Design a small pulley for the finger cords of a prosthetic hand. Each hand has two, so 60 are needed a year.

- Cord: braided, 0.8 mm, normally at 96 N and up to 170 N in a wide pinch. Both of its ends leave the pulley, so the pin may see twice that.
- Axle: a fixed 3 mm steel pin.
- Housing: a plastic pocket 10.6 mm across and 3.0 wide. Its wall stands close round the rim.
- Motion: part turns at hand speed, without regular oiling.
- The cord must not climb out of its track or be pinched against the pocket when it goes slack.

The pocket fixes the outside, so I take nearly all of it: 10 mm across and 2.6 thick, which leaves 0.3 round the rim and 0.2 at each face. A slack 0.8 mm cord can't enter either gap.

The groove is 1.2 wide with its root at 8.2 mm. That makes it 0.9 deep, so the cord lies wholly below the rim. Its centre line bends round 9 mm, eleven times its own thickness.

Brass C360 runs on the steel pin without a separate bush. At 340 N the bore carries 340/(3 × 2.6) = 44 MPa, which is acceptable for slow part turns. The bore is 3.1 mm, for a free fit.

All faces are square or round about one axis, so the piece is turned and parted from bar in one setting.

The part in FreeCAD (millimetres):

```python
"""Sheave."""

import FreeCAD as App
import Part
from FreeCAD import Vector

SHEAVE_PLAY = 0.1
SHEAVE_D = 10
SHEAVE_THICK = 2.6
SHEAVE_GROOVE = (8.2, 1.2)
PIN_SIZE = 3


def turned(*profile):
    """A piece turned about Z from its half section, (radius, z)."""
    points = [Vector(x, 0, z) for x, z in profile]
    face = Part.Face(Part.makePolygon(points + points[:1]))
    return face.revolve(Vector(0, 0, 0), Vector(0, 0, 1), 360)


r, root, bore, half, groove = SHEAVE_D / 2, SHEAVE_GROOVE[0] / 2, (PIN_SIZE + SHEAVE_PLAY) / 2, SHEAVE_THICK / 2, SHEAVE_GROOVE[1] / 2

result = turned((bore, -half), (r, -half), (r, -groove), (root, -groove), (root, groove), (r, groove), (r, half), (bore, half))
Part.show(result)
```
